Design the lever by which a forefinger opens the air valve of a pistol-grip tool. Datum: the pivot's axis.

- Pivot: 3 mm pin between lugs at least 8.5 mm apart.
- Valve rod: vertical, M4, 33.5 mm ahead. The lever must lift it 5 mm, and never 6. Two nuts on the rod, 7 mm apart, hold the lever between them. The rod stays upright while the lever swings.
- Finger: between 73 and 94 mm above the pivot.
- Stop: an upright steel tube whose front is 17.5 mm behind the pivot. Its foot, a hexagon that ends 11 mm above the pivot, comes 3 mm further forward.
- Under the arm: the air cylinder's flat top, 7.7 mm below the pivot.
- The lever runs inside a grip, in a slot 10 mm wide. The grip starts 11 mm above the pivot, so the arm passes under it. Its front, a wall of 2.4 mm, is about 3 mm ahead of the pivot at the least and 5 mm at the pad. Only the finger's part may stand out at the front.

Lifting the rod takes up to 56 N, and the finger should feel less than 30 N. A rough user may squeeze with 200 N. 6,000 a year.

The finger acts 83.5 mm from the pivot and the rod 33.5 mm, so the pad needs 56 × 33.5 / 83.5 = 22 N.

The lever is one flat outline, 8 mm thick, which suits sintered steel pressed in a single level. Only the rod's hole is drilled afterwards. The corners are filleted.

The arm ends in a 6.5 mm round that rocks between the nuts with 0.5 mm of play. Its hole is 5 mm, so the M4 rod can stay upright. A swing of 9.5° then lifts the rod about 5 mm.

The blade tapers from 8 to 4.5 mm towards the pad, which is hollowed for the finger. A heel behind the pad's top meets the tube at the end of the swing. Under a 200 N squeeze, (200 × 83.5 − 56 × 33.5) / 92.5 = 160 N goes straight into the tube, so the blade is spared.

The part in CadQuery (millimetres):

```python
"""Trigger."""

from math import radians, sqrt, tan
import cadquery as cq

TUBE_D = 18
PIVOT_Y = -26.5
PIVOT_HOLE = 3.2
TRIGGER_W, TRIGGER_PLAY, TRIGGER_SWING, HUB_R, ARM_TIP, ARM_TIP_T, ROCKER_D, ROCKER_HOLE = 8, 1, 9.5, 6, 5, 3, 6.5, 5
BLADE_KNEE, BLADE_ROOT, BLADE_NECK, PAD_LOW, PAD_TOP, PAD_DEPTH, PAD_HOLLOW, PAD_R = 22, 8, 4.5, 73, 94, 27, 3, 12
VALVE_Y = -60
ROD_Y = VALVE_Y - PIVOT_Y
ROCKER_RISE = -ROD_Y * tan(radians(TRIGGER_SWING / 2))  # it swings evenly about the pivot's height


def pressed_trigger():
    """Drawn squeezed against the oil tube, with x toward the grip and y up."""
    heel, tip = -TUBE_D / 2 - PIVOT_Y, ROD_Y - ARM_TIP
    back, face = heel - TRIGGER_PLAY, heel - PAD_DEPTH
    pad_mid = (PAD_LOW + PAD_TOP) / 2
    hollow_h = sqrt(PAD_R**2 - (PAD_R - PAD_HOLLOW) ** 2)  # half the hollow's height at the pad's face
    side = cq.Workplane("XY", origin=(0, 0, -TRIGGER_W / 2))

    lever = (
        side.polyline([
            (tip, ROCKER_RISE - ARM_TIP_T / 2), (HUB_R / 2, -HUB_R), (back, BLADE_KNEE), (back, PAD_LOW),
            (heel, PAD_TOP - PAD_HOLLOW), (heel, PAD_TOP), (face, PAD_TOP), (face, pad_mid + hollow_h),
        ])
        .threePointArc((face + PAD_HOLLOW, pad_mid), (face, pad_mid - hollow_h))
        .polyline([
            (face, PAD_LOW), (back - BLADE_NECK, PAD_LOW), (back - BLADE_ROOT, BLADE_KNEE),
            (-HUB_R / 2, HUB_R), (tip, ROCKER_RISE + ARM_TIP_T / 2),
        ], includeCurrent=True)
        .close()
        .extrude(TRIGGER_W)
    )
    lever = (
        lever.edges("|Z")
        .edges(cq.selectors.BoxSelector((-HUB_R, -HUB_R - 1, -1), (heel, BLADE_KNEE + 1, 1)))
        .fillet(HUB_R)
    )

    rocker = side.center(ROD_Y, ROCKER_RISE).circle(ROCKER_D / 2).extrude(TRIGGER_W)
    r = ROCKER_D / 2
    lever = (
        lever.union(rocker)
        .edges("|Z")
        .edges(cq.selectors.BoxSelector((ROD_Y - r, ROCKER_RISE - r, -1), (ROD_Y + r, ROCKER_RISE + r, 1)))
        .fillet(1.5)
    )
    lever = (
        lever.edges("|Z")
        .filter(lambda e: e.Center().x < tip + 0.01 or e.Center().y > PAD_LOW - 1)
        .fillet(1.2)
    )
    return lever.cut(side.circle(PIVOT_HOLE / 2).extrude(TRIGGER_W))


# the rod's hole in the trigger
rod_hole = (
    cq.Workplane("XZ", origin=(0, ROCKER_D, 0))
    .circle(ROCKER_HOLE / 2)
    .extrude(2 * ROCKER_D)
    .rotate((0, 0, 0), (0, 0, 1), -TRIGGER_SWING / 2)
    .translate((ROD_Y, ROCKER_RISE, 0))
)

result = pressed_trigger().cut(rod_hole)
```
